Soft pads do the actual holding in a robot's two-finger gripper. They wear, so users will replace them.

- Finger: flat aluminium, 20 wide and 5 thick, ending 9 past the pad's centre. It has a 2.5 hole at the centre and two 3 mm holes at ±6 across its width.
- A 2.2 × 9.5 tapping screw comes from behind the finger.
- When the gripper is shut, the two finger faces stand 16 apart and the pads should just meet.
- Force 70 N, briefly 140 N; the pair must hold 3 kg by friction.
- Objects: flat boxes, but also thin rods, lying along the finger or across it.
- The pad may not turn on the finger.
- 4,000 a year, and spares.

Each pad fills half of the 16 mm gap, so it is 8 thick. At 18 × 18 it stays within the finger. Holding 3 kg with 70 N needs a friction of 29.4 / 140 = 0.21, which TPU gives on most surfaces. Unlike cured rubber, it can be injection moulded in quick cycles and still holds a screw.

Two V-grooves, 1.2 deep, cross in the middle of the face and hold a rod either way. About 225 mm² of flat remains, so 140 N presses with 0.6 MPa.

One screw holds the pad, in a 1.7 pilot 5.2 deep, which ends 1.6 under the grooves. Two moulded pegs, 2.95 across and 2.5 long, enter the finger's outer holes and keep it from turning. A solid block this thick would sink as it cools. Four pockets, 4.5 across and 4 deep, thin it from behind. The sides have 2° of draft.

The part in build123d (millimetres):

```python
"""Fingertip. z = 0 on the finger; its face is grooved crosswise."""

from math import radians, tan
from build123d import *

DRAFT = 2
BOND = 0.05
TIP_SIZE = 18
TIP_THICK = 8
TIP_PILOT = (1.7, 5.2)
TIP_POCKET = (4.5, 4)
TIP_PEG, TIP_PEGS = (3, 2.5), (-6, 6)  # they keep the tip from turning
Z = Vector(0, 0, 1)


def rod(start, way, dia, length, draft=0):
    """A cylinder, or a cone that widens by draft."""
    plane = Plane(start, z_dir=way)
    return Solid.make_cone(dia / 2, dia / 2 + length * tan(radians(draft)), length, plane) if draft else Solid.make_cylinder(dia / 2, length, plane)


def corners_of(width, length):
    return [(i * width / 2, j * length / 2) for i, j in ((1, 1), (-1, 1), (-1, -1), (1, -1))]


def tip_cores():
    """The pilot of its screw, and four pockets that keep the wall even."""
    pockets = [rod((x, y, TIP_POCKET[1]), -Z, TIP_POCKET[0], TIP_POCKET[1], 2) for x, y in corners_of(TIP_SIZE / 2, TIP_SIZE / 2)]
    return [rod((0, 0, 0), Z, *TIP_PILOT), *pockets]


with BuildPart() as tip:
    with BuildSketch():
        RectangleRounded(TIP_SIZE, TIP_SIZE, 2)
    extrude(amount=TIP_THICK, taper=2)
    for plane in (Plane.XZ, Plane.YZ):
        with BuildSketch(plane):
            Polygon((0, TIP_THICK - 1.2), (2.2, TIP_THICK + 1), (-2.2, TIP_THICK + 1), align=None)
        extrude(amount=TIP_SIZE, both=True, mode=Mode.SUBTRACT)
    add(tip_cores(), mode=Mode.SUBTRACT)
    add([rod((x, 0, 0), -Z, TIP_PEG[0] - BOND, TIP_PEG[1], -DRAFT) for x in TIP_PEGS])

result = tip.part
```
